A gearbox needs its last wheel and its double-ended wheel shaft. Measure along the axis from the middle of the box, positive toward the road wheel.

The shaft ends at ±18.5 mm. At both ends a standard hobby wheel fits over the last 7.6 mm: 5.4 mm across, 3.7 mm over two flats. ABS bores of 5.65 mm carry it from 7.7 to 10.8 mm on each side. The bore's inner face at +7.7 also takes end thrust.

An acetal pinion, 12 teeth, module 0.5, shifted +0.3, runs 12 mm off the axis from 5.0 to 7.6 mm. The reduction is 3:1. Another gear spins loose on the shaft from -1.55 to +5.0 mm; its bore will follow your diameter.

Stall torque is 0.08 N m at the wheel. The worst side load is 6.2 N at +28.6 mm. The box is greased, and the shaft turns at 200 rpm. Yearly need: 24,000.

Wheel and shaft are one acetal moulding, so no joint has to carry the 0.08 N m. Acetal also slides well in the ABS bores.

The gear has 36 teeth, shifted -0.3 to suit the pinion, from 5.3 to 7.4 mm, inside the pinion's length. A 7.6 mm hub runs from 5.2 to 7.6 mm. It keeps 0.1 mm from the thrust face and 0.2 mm from the loose gear.

The part leaves its mould along the axis, so the shaft swells by 0.6° from each end toward the gear. It passes through 5.4 mm where the flats begin, which keeps the wheel fit standard.

That place is also the weakest. It lies 17.7 mm from the load and has a section modulus of about 10 mm³, so bending is 6.2 x 17.7/10 = 11 MPa, low for acetal.

A solid 5.4 mm bar would sink as it cools. A tapered 1.9 mm hole cores it from each end and leaves a 2 mm web in the middle.

The part in build123d (millimetres):

```python
"""Output shaft."""

import math
from build123d import *

MODULE, PRESSURE_ANGLE, THINNING = 0.5, 20, 0.06
PINION = 10
CROWN_PINION = 12
SECOND = 36
SECOND_PINION = 18
THIRD = 30
OUTPUT = 36
TOOTH_FORMS = {PINION: (0, 1, 1.25), CROWN_PINION: (0.3, 1.3, 1.25), SECOND: (-0.3, 1, 1.55), SECOND_PINION: (0, 1.2, 1.45), THIRD: (0, 1.2, 1.45)}
RUNNING = 0.2
SECOND_TOP = 5.0
THIRD_TOP = 7.6
OUTPUT_BACK, OUTPUT_FACE = 5.3, 7.4
OUTPUT_HUB_D = 7.6
SHAFT_D, SHAFT_FLATS, SHAFT_L, FLAT_L, SHAFT_CORE = 5.4, 3.7, 37, 7.6, 1.9  # the usual TT wheel shaft
SHAFT_DRAFT = 0.6
HANGING = (Align.CENTER, Align.CENTER, Align.MAX)


def polar(r, degrees):
    return r * math.cos(math.radians(degrees)), r * math.sin(math.radians(degrees))


def shaft_r(z):
    """The output shaft's radius, z from its middle toward its gear."""
    return SHAFT_D / 2 + (z + SHAFT_L / 2 - FLAT_L) * math.tan(math.radians(SHAFT_DRAFT))


def teeth(count, turn=0.0):
    """Involute teeth; turn is in pitches."""
    pitch_r = MODULE * count / 2
    shift, tip, depth = TOOTH_FORMS[count]
    base_r, tip_r, root_r = pitch_r * math.cos(math.radians(PRESSURE_ANGLE)), pitch_r + tip * MODULE, pitch_r - depth * MODULE
    thickness = MODULE * (math.pi / 2 + 2 * shift * math.tan(math.radians(PRESSURE_ANGLE))) - THINNING
    start_r = max(base_r, root_r + 0.1)

    def involute(r):
        angle = math.acos(min(1, base_r / r))
        return math.tan(angle) - angle

    def half(r):
        return math.degrees(thickness / (2 * pitch_r) + involute(pitch_r) - involute(max(r, start_r)))

    with BuildSketch(mode=Mode.PRIVATE) as wheel:
        with BuildLine():
            for k in range(count):
                middle = 360 * (k + turn) / count
                for way in (-1, 1):
                    root, *flank = [polar(r, middle + way * half(r)) for r in (root_r, start_r, (start_r + tip_r) / 2, tip_r)]
                    Line(root, flank[0])
                    ThreePointArc(*flank)
                Line(polar(tip_r, middle - half(tip_r)), polar(tip_r, middle + half(tip_r)))
                Line(polar(root_r, middle + half(root_r)), polar(root_r, middle + 360 / count - half(root_r)))
        make_face()
    return wheel.sketch


def toothed(count, bottom, top, turn=0.0):
    with BuildPart(mode=Mode.PRIVATE) as wheel:
        extrude(Pos(Z=bottom) * teeth(count, turn), amount=top - bottom, dir=(0, 0, 1))
    return wheel.part


end, hub = SHAFT_L / 2, SECOND_TOP + RUNNING
with BuildPart() as shaft:
    with BuildSketch(Plane.XZ):
        Polygon((0, -end), (shaft_r(-end), -end), (shaft_r(hub), hub), (OUTPUT_HUB_D / 2, hub), (OUTPUT_HUB_D / 2, THIRD_TOP),
                (shaft_r(-THIRD_TOP), THIRD_TOP), (shaft_r(-end), end), (0, end), align=None)
    revolve(axis=Axis.Z)
    with GridLocations(0, SHAFT_FLATS + 2, 1, 2):
        with Locations((0, 0, end - FLAT_L / 2), (0, 0, FLAT_L / 2 - end)):
            Box(SHAFT_D + 1, 2, FLAT_L, mode=Mode.SUBTRACT)
    ends = shaft.faces().sort_by(Axis.Z)
    chamfer(ends[0].edges() + ends[-1].edges(), 0.3)
    add(toothed(OUTPUT, OUTPUT_BACK, OUTPUT_FACE))
    with Locations(ends[0], ends[-1]):
        Cone(SHAFT_CORE / 2 - 0.18, SHAFT_CORE / 2, end - 1, align=HANGING, mode=Mode.SUBTRACT)

result = shaft.part
```
